The cart's lifting frame has two long side members, 40 mm deep and 657 mm apart between their inner faces. We need the member that joins them over each pair of jacks. It will be flush with them above and below.

From its middle, the jacks' M10 studs come up at ±260 mm, and their tips end 28 mm above the frame's underside. Below the frame each stud carries a spherical seat 30 mm wide. A second washer pair, 21 mm across, and a nut of 16 mm across flats clamp the member from above. Allow 2 mm of misalignment all round. On its top stand deck supports at ±105, ±150 and ±190 mm.

The rack's load comes in through the side members, and its line lies 105 mm outside each stud; the worst stud pushes up with 2.4 kN. 400 a year, for a dry warehouse.

Square steel tube, 40 x 40 x 3 mm, matches the side members' depth and welds to them directly. It is sawn to 657 mm and powder coated with the frame.

The clamp sits inside the tube. A 14 mm hole in the lower wall gives the M10 stud its 2 mm all round. Above it, a 28 mm hole in the upper wall lets down the washers, the nut and its socket, which is about 22 mm across and takes 26 mm when the stud is the full 2 mm off. A 25 mm hole would pass washers and nut, but the socket only while the stud is within 1.5 mm of the hole's middle. The stud's tip stays below the top, so nothing stands up under the deck.

Those holes make the weakest section, just where the moment peaks: 2.4 kN x 105 mm = 252 N m. About 51,000 mm⁴ remain, with the top 22.6 mm from the neutral axis, which gives some 112 MPa, less than half of S235's 235 MPa. The 30 mm seat spans most of the 34 mm between the side walls, so the lower wall hardly bends.

All four holes are drilled after the frame is welded, because the welds at its ends can shift or skew one member against the other, and the two pairs of studs stand 650 mm apart.

CAD program (build123d, mm):

```python
"""Cross tube."""

from build123d import *

SIDES = (-1, 1)  # left, right
JACK_X = 260
STUD_HOLE, NUT_ACCESS = 14, 28  # a socket 22 across reaches the nut with the stud 2 off the middle
SHROUD_W = 740
SHROUD_T = 1.5
SHROUD_X = SHROUD_W / 2
TUBE, TUBE_T, TUBE_R = 40, 3, 4.5
TUBE_X = SHROUD_X - SHROUD_T - TUBE / 2


def box_tube(w, h, t, r):
    with BuildSketch() as section:
        RectangleRounded(w, h, r)
        RectangleRounded(w - 2 * t, h - 2 * t, r - t, mode=Mode.SUBTRACT)
    return section.sketch


with BuildPart() as part:
    extrude(Plane.YZ * box_tube(TUBE, TUBE, TUBE_T, TUBE_R), amount=TUBE_X - TUBE / 2, both=True)
    with Locations(*[(side * JACK_X, 0, TUBE / 2) for side in SIDES]):
        Hole(NUT_ACCESS / 2, TUBE_T)
    with Locations(*[(side * JACK_X, 0, -TUBE / 2) for side in SIDES]):
        Hole(STUD_HOLE / 2, TUBE_T)

result = part.part
```
